Carry a drone's battery under its deck.
- Datum: the drone's centre, nose toward -y, heights down from the deck's underside.
- Battery: 224 (x) by 163 (y) by 90 high, 4.3 kg, centred at y = -138. It slides out toward +x, where its leads are, and is strapped in. Foam strips 4 thick lie before and behind it.
- Deck holes: M4 at (±95, -39.8) and (±78, -236.3); M3 at (-102.3, -125) and (-102.3, -151).
- Two hoses run fore and aft at x = ±58, down to 14 below the deck. They must pass over the battery.
- A beam at x = 156 runs fore and aft and hangs 30 below the deck. The battery must pass under it on its way out.
- A radar 96 wide and 56 high looks forward from the front, its centre 93 down, on two M3 screws 40 apart.
- Load: 3 g landings, 127 N, and hard braking.
- Rain and spray; 300 a year.

One folded sheet does the whole job: a U of 1.5 mm aluminium 5052-H32, which bends to a 2 mm inside radius without cracking. It is laser cut, folded and powder coated.

The floor lies 124 mm below the deck. With the 90 mm pack in place, 34 mm stays free above it for the hoses and the strap, and the pack slides out 4 mm below the beam. The front and rear walls are each cut down to two 20 mm posts on a sill, so the hoses pass between the posts. The front sill is higher and becomes the radar's mounting plate. Four windows lighten the floor.

A U on four posts would sway fore and aft under braking. At the closed end I therefore bend up a brace from the same floor, shaped as an inverted V, and screw its top to the two M3 holes. Its sloping legs carry the sway as push and pull, and it is also the battery's end stop. The +x end stays open for the pack and its leads.

CAD program (CadQuery, mm):

```python
"""Battery tray. Open toward +x; each wall is two posts on a sill, and the front one has a plate for the radar.
z is the height above the ground; the deck's underside is at z = 447."""

import cadquery as cq

DECK_TOP = 450
DECK_T = 3
DECK_UNDER = DECK_TOP - DECK_T
CLEAR = {3: 3.4, 4: 4.5, 5: 5.5}  # clearance holes, ISO 273 medium
SHEET_R = 2
TRAY_T = 1.5
BATTERY = (224, 163, 90)
BATTERY_Y = -138
TRAY_DEPTH = 124
TRAY_L = 218
TRAY_PLAY = 4
TRAY_FLANGE = 19
TRAY_REAR, TRAY_FRONT = (BATTERY_Y + s * (BATTERY[1] / 2 + TRAY_PLAY + TRAY_T / 2) for s in (1, -1))
TRAY_SCREWS = [(-95, TRAY_REAR + 12), (95, TRAY_REAR + 12), (-78, TRAY_FRONT - 12), (78, TRAY_FRONT - 12)]
BRACE_X, BRACE_W, BRACE_FOOT, BRACE_HEAD = -BATTERY[0] / 2 - 0.5 - TRAY_T / 2, 16, 65, 13
BRACE_SCREWS = [(BRACE_X + 11, BATTERY_Y + s * BRACE_HEAD) for s in (1, -1)]
RADAR_Z = 354
RADAR_SCREW = 20


def both_sides(half):
    return [*half, *((-x, y) for x, y in reversed(half))]


def bent(plane, corners, thickness, start, end):
    """Sheet along a line of square corners in a plane, from start to end along its normal."""
    points = [cq.Vector(*corner) for corner in corners]
    normal = cq.Vector(0, 0, 1)
    radius = SHEET_R + thickness / 2
    first = points[0] + normal.cross((points[1] - points[0]).normalized()) * (thickness / 2)
    sheet = cq.Workplane(plane).workplane(offset=start).moveTo(first.x, first.y)
    # up the left side of the line, then back down the other
    for run in (points, points[::-1]):
        ways = [(b - a).normalized() for a, b in zip(run, run[1:])]
        for corner, u, v in zip(run[1:-1], ways, ways[1:]):
            centre = corner + (v - u) * radius
            r = SHEET_R if u.cross(v).z > 0 else SHEET_R + thickness
            a, middle, b = centre - v * r, centre + (u - v).normalized() * r, centre + u * r
            sheet = sheet.lineTo(a.x, a.y).threePointArc((middle.x, middle.y), (b.x, b.y))
        side = normal.cross(ways[-1]) * (thickness / 2)
        a, b = run[-1] + side, run[-1] - side
        sheet = sheet.lineTo(a.x, a.y).lineTo(b.x, b.y)
    return sheet.close().extrude(end - start)


TRAY_Z = DECK_UNDER - TRAY_DEPTH
TRAY_SECTION = [(TRAY_FRONT - TRAY_FLANGE, DECK_UNDER - TRAY_T / 2), (TRAY_FRONT, DECK_UNDER - TRAY_T / 2), (TRAY_FRONT, TRAY_Z - TRAY_T / 2),
                (TRAY_REAR, TRAY_Z - TRAY_T / 2), (TRAY_REAR, DECK_UNDER - TRAY_T / 2), (TRAY_REAR + TRAY_FLANGE, DECK_UNDER - TRAY_T / 2)]
TRAY_POST, TRAY_SILL = 20, 22
BRACE_SECTION = [(0, TRAY_Z - TRAY_T / 2), (BRACE_X, TRAY_Z - TRAY_T / 2), (BRACE_X, DECK_UNDER - TRAY_T / 2), (BRACE_SCREWS[0][0] + 6, DECK_UNDER - TRAY_T / 2)]


def tray_brace():
    """An inverted V, bent up from the floor: the battery's end stop, which also keeps the tray from swaying fore and aft."""
    low, high, half = TRAY_Z + 6, DECK_UNDER - 8, BRACE_W / 2
    outline = (
        cq.Workplane("YZ", origin=(0, BATTERY_Y, 0))
        .polyline(both_sides([
            (BRACE_HEAD - half + 2, high - 4), (BRACE_FOOT - half, low), (BRACE_FOOT - half, TRAY_Z - TRAY_T),
            (BRACE_FOOT + half, TRAY_Z - TRAY_T), (BRACE_FOOT + half, low), (BRACE_HEAD + half, high), (BRACE_HEAD + half, DECK_UNDER),
        ]))
        .close()
        .extrude(-TRAY_L)
    )
    return bent("XZ", BRACE_SECTION, TRAY_T, -BATTERY_Y - BRACE_FOOT - half, -BATTERY_Y + BRACE_FOOT + half).intersect(outline)


def wall_opening(width, x, y, z):
    """Cutter for a wall, with rounded corners, standing on z."""
    return (
        cq.Workplane("XY")
        .box(width, 2 * (TRAY_FLANGE + 1), 2 * TRAY_DEPTH, centered=(True, True, False))
        .edges("|Y")
        .fillet(8)
        .translate((x, y, z))
    )


part = bent("YZ", TRAY_SECTION, TRAY_T, -TRAY_L / 2, TRAY_L / 2)
for wall, post, sill in ((TRAY_REAR, TRAY_SCREWS[1][0], TRAY_Z + TRAY_SILL), (TRAY_FRONT, TRAY_SCREWS[3][0], RADAR_Z + 8)):
    part = part.cut(wall_opening(2 * post - TRAY_POST, 0, wall, sill))
    for s in (-1, 1):
        part = part.cut(wall_opening(40, s * (post + TRAY_POST / 2 + 20), wall, TRAY_Z + TRAY_SILL))
part = part.union(tray_brace())

floor_openings = cq.Sketch().rarray(98, 86, 2, 2).rect(86, 62).reset().vertices().fillet(8)
part = part.cut(cq.Workplane("XY", origin=(0, BATTERY_Y, TRAY_Z)).placeSketch(floor_openings).extrude(-TRAY_T))

deck = cq.Workplane("XY", origin=(0, 0, DECK_UNDER))
part = part.cut(deck.pushPoints(BRACE_SCREWS).circle(CLEAR[3] / 2).extrude(-TRAY_T))
part = part.cut(
    cq.Workplane("XY", origin=(0, 0, DECK_UNDER)).pushPoints(TRAY_SCREWS).circle(CLEAR[4] / 2).extrude(-TRAY_T)
)
part = part.cut(
    cq.Workplane("XZ", origin=(0, TRAY_FRONT, RADAR_Z))
    .pushPoints([(-RADAR_SCREW, 0), (RADAR_SCREW, 0)])
    .circle(CLEAR[3] / 2)
    .extrude(TRAY_T / 2, both=True)
)

result = part
```
